- Spring and damper in one, under each of the four feet of a bench isolation table.
- Sits in a round pocket above, 39 mm across and 1.5 mm deep, with a flat floor that has a 5.5 mm hole in the middle and two small windows beside it. Stands on a plain bench below.
- Lasting load 21 N with the table empty and 53 N fully loaded; 107 N for short times during levelling, and 131 N when someone leans on a corner.
- The lightest case is 11 kg on all four. No more than a quarter of a 50 Hz vertical vibration may pass then.
- At full load, 21.7 kg on all four, a bounce must die within 1 second.
- The pocket's rim must never touch the bench.
- From bench to pocket floor there is room for 12 mm at most.
- Room air, 5 to 40 °C. Users replace it by hand.
- 4,000 a year.

Bounce frequency and damping have to come from one block, which suits a high-damping polyurethane foam: modulus 0.33 MPa, loss factor 0.3, lasting load up to 0.055 MPa.

A disc 38 mm across drops into the pocket with 0.5 mm all round. Its 1,134 mm² carry 53 N at 0.047 MPa, inside the limit but with little to spare.

Thickness sets the spring. At 12 mm, all the room there is, it gives 0.33 x 1,134 / 12 = 31 N/mm, so 11 kg on four bounces at 16.9 Hz and about 0.14 of a 50 Hz vibration passes. At 6 mm the figure would be 0.31, too much. Foam stiffens under vibration, so this needs a test.

It sinks 1.7 mm at full load and 4.2 mm at 131 N, which leaves the pocket's rim about 6 mm clear. The bounce should die in about 0.3 s.

A plain disc is cut from adhesive-backed sheet on a steel-rule die, and the user can peel it off.

The part in CadQuery (millimetres):

```python
"""Pad. High-damping foamed polyurethane, spring and damper in one: it isolates from 24 Hz up with 11 kg on all four pads, from 17 Hz with 21.7 kg."""

import cadquery as cq

PAD_D, PAD_T = 38, 12  # at its free height; it sinks 0.7 under the slab and 1.7 with the payload

pad = cq.Workplane("XY").circle(PAD_D / 2).extrude(PAD_T)

result = pad
```
